An air cylinder's piston is open at the rear, where a ring magnet, an O-ring and a guide tape go in. This part closes it and takes the blow of the rear stop.

Depths from the floor of the piston's magnet pocket, rearward:

- Magnet 43 x 35 x 2.5 mm, resting on the floor; the piston's rim round it ends at 2.5 mm.
- O-ring seat in the floor, 17.5 mm across, to be shut.
- Guide tape 2.5 mm wide round the rim, in a bore of 50 mm; it needs a rear wall.
- Rod of 15.97 mm, with a groove of 15 mm diameter from 2.4 to 3.4 mm, square at the rear and sloping up toward the front.
- Stop ring, 21 to 30 mm across, striking the rear face with up to 6.3 kN; 4.6 kN of it passes between piston and rod. At the front stop the piston is caught, and the rod pulls this part forward with the same 4.6 kN.
- Rear face at 3.7 mm.

Quantity: 5,000 a year.

A hub and a flange in one piece do all the closing. Both are round, so the part is turned from 6061-T6 bar.

The hub is 34.6 mm across and 2.7 mm long. It centres the magnet with 0.2 mm of play all round, covers the O-ring's seat and butts on the pocket's floor. The flange is 1 mm thick and 49.4 mm across. It keeps the magnet in and forms the rear wall of the tape's groove, which is 2.7 mm wide for the 2.5 mm tape.

The stop strikes inside 30 mm, so the blow goes through the hub's full 3.7 mm into the piston and does not bend the thin flange.

The bore is staked into the rod's groove. The program shows it staked, with a bead of 15 mm that would not pass the 15.97 mm rod. So the blank is turned with a plain 16 mm bore and, round it on the rear face, a lip 18 mm across and 0.7 mm high. A punch presses the lip flush: its 37 mm³ are enough for the 34 mm³ of groove and slope. When the rod pulls forward, the groove's square rear flank presses the holder against the piston. On 24 mm², 4.6 kN gives about 194 MPa, under the yield of about 276 MPa. The fill of the groove is to be tested.

CAD program (build123d, mm):

```python
"""Magnet holder. Its hub centres the magnet and shuts the O-ring in, its flange keeps magnet and guide ring. Z runs rearward from the floor of the piston's pocket; the bore is drawn as staked."""

import math
from build123d import *

EDGE = 0.3  # broken edges
ROD_NOMINAL = 16
ROD_D = 15.97
RAMP_ANGLE = 20
RAMP_SLOPE = math.tan(math.radians(RAMP_ANGLE))
LEAD = 0.5  # lead-in of bores and hubs
STAKE_D, STAKE_W, STAKE_AT = 15, 1, 0.3  # from the outer face
STAKE_LEAD = 1  # the rod's slope from the groove up toward the O-ring's seat; it rises 0.36, the ring is squeezed 0.24
STAKE_LEAD_D = ROD_D - 2 * STAKE_LEAD * RAMP_SLOPE
PISTON_D = 49.4
PISTON_LAND = 1
MAGNET_ID = 35
MAGNET_T = 2.5
MAGNET_PLAY = 0.2
HUB_L = MAGNET_T + MAGNET_PLAY


def half_section(points):
    """The section of a round piece about Z, from (diameter, z) corners."""
    with BuildSketch(Plane.XZ) as section:
        Polygon(*[(d / 2, z) for d, z in points], align=None)
    return section.sketch


def staked_bore(face, inward):
    """Corners of a bore with the bead that staking has pressed into the rod's groove and lead-in, from the face at that z inward (+1 or -1)."""
    return [(d, face + inward * z) for d, z in ((ROD_NOMINAL, 0), (ROD_NOMINAL, STAKE_AT), (STAKE_D, STAKE_AT), (STAKE_D, STAKE_AT + STAKE_W),
                                                (STAKE_LEAD_D, STAKE_AT + STAKE_W), (ROD_NOMINAL, STAKE_AT + STAKE_W + STAKE_LEAD))]


hub, end = MAGNET_ID - 2 * MAGNET_PLAY, HUB_L + PISTON_LAND
with BuildPart() as holder:
    revolve(half_section([(ROD_NOMINAL, EDGE), (ROD_NOMINAL + 2 * EDGE, 0), (hub - 2 * LEAD, 0), (hub, LEAD), (hub, HUB_L), (PISTON_D, HUB_L),
                          (PISTON_D, end - EDGE), (PISTON_D - 2 * EDGE, end), *staked_bore(end, -1)]), Axis.Z)

result = holder.part
```
